Two carriages roll along the beams of a rehabilitation machine. At each beam end one part carries the cover's end and stops the carriage. Heights are from the beam's top face, widths from its middle.

- It stands on a mild steel tube with an 8 mm wall, flush with the cover's end.
- The cover is 2 mm sheet. Its underside lies at 68 mm, and M5 screws hold it at ±62 mm.
- On some ends a plate is held against the outer face by M5 screws at ±40 mm, 56 mm high.
- A rubber strip, 120 × 16 × 12 mm, is stuck on the inner face with its middle at 32 mm.
- The heaviest carriage weighs 290 kg with its patient and may arrive at 0.3 m/s. Allow 5 kN on the strip.
- The same part serves all four ends, 1,200 a year.

The stop load decides the section: 5 kN at 32 mm height bends the foot with 160 Nm. A flat bar 150 × 16 mm has a section modulus of 150 × 16² / 6 = 6,400 mm³, so the stress is 25 MPa. That leaves plenty for the weld. For a harder knock the tube's 8 mm wall sets the limit: it takes the same moment, and over the post's width its section modulus is only 150 × 8² / 6 = 1,600 mm³, so it sees about 100 MPa. Mild steel yields at 235 MPa, so the wall bears about twice the 5 kN.

I saw the post 68 mm high from mild steel flat and weld it to the beam. The 150 mm width backs the whole 120 mm rubber strip. The 16 mm thickness also gives the cover's M5 threads 5.5 mm of metal on each side. Those are blind, 12 mm deep. The two threads for the end plate go right through the thickness. They lie 22 mm nearer the middle than the cover's, so the drillings do not meet. The other ends simply leave them empty.

The model, in FreeCAD:

```python
"""Cover post."""

import FreeCAD as App
import Part
from FreeCAD import Vector

X = Vector(1, 0, 0)
Z = Vector(0, 0, 1)
BOTH = (-1, 1)
PITCH = {3: 0.5, 4: 0.7, 5: 0.8, 6: 1, 8: 1.25, 10: 1.5, 12: 1.75, 20: 2.5}  # ISO 261 coarse
BEAM_H = 51
FOOT_H = 9
BEAM_TOP = FOOT_H + BEAM_H
COVER_TOP = 130
COVER_T = 2
POST_T = 16
POST_W = 150
POST_H = COVER_TOP - COVER_T - BEAM_TOP
COVER_SCREW_Y, CAP_SCREW_Y, CAP_SCREW_Z = 62, 40, 116


def hole(shape, points, way, d, depth):
    for p in points:
        shape = shape.cut(Part.makeCylinder(d / 2, depth, p, way))
    return shape


def tapped(shape, points, way, d, depth):
    """Blind threads, drilled three pitches deeper."""
    shape = hole(shape, points, way, d, depth)
    return hole(shape, points, way, round(d - PITCH[d], 1), depth + 3 * PITCH[d])


def make_cover_post():
    """Carries a cover's end and the travel buffer"""
    post = Part.makeBox(POST_T, POST_W, POST_H, Vector(-POST_T / 2, -POST_W / 2, 0))
    post = tapped(post, [Vector(0, s * COVER_SCREW_Y, POST_H) for s in BOTH], -Z, 5, 12)
    return hole(post, [Vector(-POST_T / 2, s * CAP_SCREW_Y, CAP_SCREW_Z - BEAM_TOP) for s in BOTH], X, 5, POST_T)


result = make_cover_post()
Part.show(result)
```
